A robotic mower's cutting motor hangs in a round cup that moves 45 mm down through its floor, and this part seals the gap between them against a hose jet and wet grass. The floor has an upstanding collar, 78 mm inside and 83 mm outside, free on its outside for 7 mm below its top edge; the cup is just under 60 mm across and, at its highest, is to be gripped 1 mm above that edge, while the cutting disc then turns 38 mm below it. The part must follow the full stroke thousands of times without pulling on the lift, and 60,000 are needed a year.

The gap is about 9 mm wide and the stroke 45 mm, so a flat membrane would have to stretch to several times its width. A sleeve that hangs in one fold and unrolls needs no stretch along its length. Round its girth, what rolls from the inner leg to the outer widens from 62 mm to at most 77, by up to 23%, which EPDM bears easily. I press it in EPDM, which stands weather and water, in the shape it takes with the cup at the top.

The sleeve is 1 mm thick. Its fold hangs 30 mm below the collar's edge, 8 mm clear of the disc. From cuff to collar it is about 61 mm long, and with the cup fully down the straight distance is about 48, so some fold always remains and the sleeve is never drawn tight. Widening it takes work: at a modulus of 2.5 MPa, ½ × 2.5 × 0.23² × 195 mm² is 13 N mm for each millimetre of sleeve, and half a millimetre rolls over for each millimetre of stroke. That pulls on the lift with up to about 7 N, little beside the 80 N it can give.

A hem turns over the collar and grips its outside for 6 mm. The cuff on the cup is 2 mm thick and 59.2 mm in its bore, slightly tight. A cable tie round each closes the joint. With the cup at the top, the two legs of the fold are 6 mm apart and don't rub. Lower down, the widened part draws inward and can touch the cuff and the head of its tie, so wear there is still to be tested over the full stroke.

The model, in build123d:

```python
"""Cutter boot. A sleeve that hangs in one fold between the deck's collar and the cup, and unrolls as the cup goes down.
It is drawn with the cup at the top. z is the height over the lawn, so the collar's top edge lies at z = 114."""

import math
from build123d import *

WALL = 2.5
CUP_R = 30
COLLAR_R, COLLAR_TOP, CUFF_Z, ROLL_Z = 39, 114, 115, 84  # the deck's collar for the cutter's boot; the boot's cuff and the foot of its fold


def corners(outline):
    """Each corner with the directions into it and out of it."""
    spots = [Vector(p[0], p[1]) for p in outline]
    for k, p in enumerate(outline):
        yield spots[k], p[2] if len(p) > 2 else 0, (spots[k] - spots[k - 1]).normalized(), (spots[(k + 1) % len(spots)] - spots[k]).normalized()


def loop(outline, height=0):
    """The outline as a wire, at a height or on a sloping plane height(x, y)."""
    lift = lambda p: Vector(p.X, p.Y, height(p.X, p.Y) if callable(height) else height)
    ends, arcs, edges = [], [], []
    for p, r, a, b in corners(outline):
        half = math.acos(max(-1, min(1, a.dot(b)))) / 2
        start, end = lift(p - a * r * math.tan(half)), lift(p + b * r * math.tan(half))
        ends.append((start, end))
        if not r:
            arcs.append([])
        elif callable(height):
            arcs.append([Edge.make_bezier(start, lift(p), end, weights=[1, math.cos(half), 1])])
        else:
            arcs.append([Edge.make_three_point_arc(start, lift(p + (b - a).normalized() * (r / math.cos(half) - r)), end)])
    for k, arc in enumerate(arcs):
        edges += [*arc, Edge.make_line(ends[k][1], ends[(k + 1) % len(ends)][0])]
    return Wire(edges)


def section(profile):
    """The half section (r, z, radius) of a round piece, as a face beside the z axis."""
    return Plane.XZ * Face(loop(profile))


def turned(profile):
    return Solid.revolve(section(profile), 360, Axis.Z)


cuff, inner, outer, hem, top = CUP_R - 0.4, CUP_R + 0.6, COLLAR_R - 0.2, COLLAR_R + WALL - 0.1, COLLAR_TOP + 1.2
fold = (outer - inner) / 2 - 0.1
with BuildPart() as boot:
    add(turned([(cuff, CUFF_Z + 3), (cuff, CUFF_Z - 3), (inner, CUFF_Z - 5), (inner, ROLL_Z, fold), (outer, ROLL_Z, fold), (outer, COLLAR_TOP), (hem, COLLAR_TOP), (hem, COLLAR_TOP - 6),
                (hem + 1.5, COLLAR_TOP - 6), (hem + 1.5, top, 1), (outer - 1, top, 1), (outer - 1, ROLL_Z + 1, fold - 1), (inner + 1, ROLL_Z + 1, fold - 1), (inner + 1, CUFF_Z + 3)]))

result = boot.part
```
